Seal the joint between a small blower and the exhaust duct of a robot vacuum.

- Duct: flat face with a port 14.4 mm wide and 10.4 mm high, corners 1 mm. Beside the port, 0.5 mm from one of its short sides, the face starts to round off with a 2.5 mm radius. Below the port it ends after 1.8 mm.
- Blower: outlet 17.4 × 13.6 mm outside, with walls 1.2 to 1.5 mm thick. It sits 0.4 mm lower than the port.
- The faces stand 1.4 mm apart. The blower is lowered past the duct's place first; the duct follows from above, and can be held 1 mm further from the blower until it is screwed down.
- The blower hangs on rubber and trembles. The seal must not pass that on or push it aside.
- Clean, warm air at less than 1,400 Pa; 60,000 a year.

Vibration and a light push call for soft foam, not solid rubber. It is die-cut from adhesive sheet, so it can be stuck to the duct before the duct goes in. Straight down, the foam would catch the blower's rim by 0.6 mm and could be dragged off: lower the duct 1 mm away from the blower, then push it up to the blower and screw it down.

The sheet is 2 mm thick, and the 1.4 mm gap squeezes it by 30%. The spare thickness also covers the rounded edge: under the blower's outer wall the gap grows there to 1.6 mm, which still leaves 20%.

The opening equals the port, 14.4 × 10.4 mm, so no foam hangs into the stream. A border of 2.2 mm all round gives 18.8 × 14.8 mm outside. That covers the blower's rim, with its 0.4 mm offset, but for the very tips of its two lower corners, and is about as narrow as such a ring can be handled. At the bottom the border hangs 0.4 mm over the duct's edge; some 1.1 mm of the blower's lower wall still presses on foam with the duct behind it. Outer corners are rounded by 2 mm.

CAD program (FreeCAD, mm):

```python
"""Snout gasket."""

import FreeCAD as App
import Part
from FreeCAD import Vector

EXHAUST_PORT = (14.4, 10.4)
SNOUT_GASKET_W = 2.2
SNOUT_GASKET_T = 2


def prism(w, h, r, start, end):
    """A w by h box with upright edges rounded to r, centred on the Z axis, from height start to end."""
    box = Part.makeBox(w, h, end - start, Vector(-w / 2, -h / 2, start))
    uprights = [e for e in box.Edges if e.BoundBox.ZLength > (end - start) / 2]
    return box.makeFillet(r, uprights)


w, h = EXHAUST_PORT
seal = prism(w + 2 * SNOUT_GASKET_W, h + 2 * SNOUT_GASKET_W, 2, 0, SNOUT_GASKET_T)
seal = seal.cut(prism(w, h, 1, 0, SNOUT_GASKET_T))

result = seal
Part.show(result)
```
